Motor leads pass through the middle of a robot's wrist reducer, where a gear spins round them at up to 4,800 rpm. Guard the leads.

Datum: the face where the tilting hand meets the reducer's output.

- The hand has a recess 36 diameter and 2 deep in that face, with a 30 opening behind it
- The reducer's output has a 32 opening, so its rim covers the recess's edge
- The reducer's bore is 21. The spinning gear beyond it has a bore of 15 and ends 59 from the datum
- The guard turns with the hand, ±120°, and the leads twist inside it
- Give the leads as much room as possible, and nothing sharp where they enter from the hand
- No space for screws
- Light, since it rides on the wrist; 100 a year

Between leads and gear there is only a 15 bore. The tube is 14 outside, 0.5 clear all round, and 11 inside. A 1.5 wall is enough, because nothing loads it except the leads.

It fastens itself. A collar of 35.85 diameter and 1.95 thickness drops into the 36 × 2 recess, and the reducer's rim shuts it in when the hand is screwed on. The 0.05 left over keeps the collar from holding the two faces apart.

The overall length is 63, so the tube ends 2 beyond the spinning gear and the leads cannot touch its edge. On the hand's side the bore opens from 11 to 14 in a cone; at the far end the edges are chamfered.

Tube and collar are turned and drilled in one piece from 6061-T6 bar, which keeps it light.

The part in build123d (millimetres):

```python
"""Axis 5 cable tube. z = 0 is the collar's face on the hand's side, and z runs toward the spinning gear; the brief's datum is at z = 1.95."""

from collections import namedtuple
from functools import cache
from build123d import *

UP = (0, 0, 1)
DOWN = (0, 0, -1)
CENTRE = [(0, 0)]
LEAD_IN = 0.5
Seat = namedtuple("Seat", "plane d depth fit", defaults=[False])  # a milled round recess; a fit is H7 and has a lead-in
Pocket = namedtuple("Pocket", "plane length width depth corner", defaults=[10.5])
TUBE5 = [(35.85, 0), (35.85, 1.95), (14, 1.95), (14, 62.5), (13, 63), (12, 63), (11, 62.5), (11, 1.5), (14, 0)]  # its collar is shut in between hand and reducer
CUT = Mode.SUBTRACT


def outline(points):
    """A sketch through corners (x, y) or (x, y, radius)."""
    area = sum(a[0] * b[1] - b[0] * a[1] for a, b in zip(points, [*points[1:], points[0]]))
    with BuildSketch() as sketch:
        Polygon(*[p[:2] for p in (points if area > 0 else points[::-1])], align=None)
        for x, y, radius in [p for p in points if len(p) == 3]:
            fillet(sketch.vertices().sort_by_distance((x, y, 0))[0], radius)
    return sketch.sketch


def oblong(length, width, radius=0, x=0, y=0):
    return outline([(x + u * length / 2, y + v * width / 2, radius)[:3 if radius else 2] for u, v in ((-1, -1), (1, -1), (1, 1), (-1, 1))])


def pad(plane, sketch, height, mode=Mode.ADD, draft=0, top=0, foot=0):
    """Extrudes a sketch from a plane, with draft and with its far and near edges rounded."""
    with BuildPart() as feature:
        extrude(sketch, abs(height), dir=UP if height > 0 else DOWN, taper=draft)
        for radius, level in ((top, height), (foot, 0)):
            if radius:
                fillet(feature.edges().filter_by_position(Axis.Z, level - 0.01, level + 0.01), radius)
    add(plane * feature.part, mode=mode)


def turn(profile, plane=Plane.XY, mode=Mode.ADD):
    """Revolves corners (diameter, z) or (diameter, z, radius) about the plane's normal."""
    with BuildPart() as feature:
        revolve(Plane.XZ * outline([(p[0] / 2, *p[1:]) for p in profile]), Axis.Z)
    add(plane * feature.part, mode=mode)


def drilling(holes):
    """The drill's diameter and the depth of its full diameter."""
    if holes.kind == "tap":
        return round(holes.d - holes.pitch + 0.01, 1), holes.depth + 3 * holes.pitch
    if holes.kind == "blind":
        return holes.d, holes.depth + 1
    if holes.kind == "tap through":
        return round(holes.d - holes.pitch + 0.01, 1), holes.depth
    if holes.kind == "ream":
        return holes.d - (0.2 if holes.d <= 13 else 0.5), holes.depth + (1 if holes.d <= 8 else 0.02)
    return holes.d, holes.depth


def cutters(f):
    """The solids that a seat, a pocket or a set of holes takes out."""
    with BuildPart() as tool:
        if isinstance(f, Pocket):
            pad(Plane.XY, oblong(f.length, f.width, f.corner), -f.depth)
        elif isinstance(f, Seat):
            turn([(0, 0), (0, -f.depth), (f.d, -f.depth), *([(f.d, -LEAD_IN), (f.d + 2 * LEAD_IN, 0)] if f.fit else [(f.d, 0)])])
        else:
            core, deep = drilling(f)
            point = [(0, -deep - 0.3 * core), (core, -deep), (core, -f.depth)] if deep > f.depth else [(0, -f.depth)]
            turn(list(dict.fromkeys([(0, 0), *point, (f.d, -f.depth), (f.d, 0)])))
    return [f.plane * Pos(*p) * tool.part for p in getattr(f, "points", CENTRE)]


def machine(*features):
    add([tool for f in features for tool in cutters(f)], mode=CUT)


def turned(profile, *features):
    with BuildPart() as piece:
        turn(profile)
        if features:
            machine(*features)
    return piece.part


@cache
def make_axis_5_cable_tube():
    return turned(TUBE5)


result = make_axis_5_cable_tube()
```
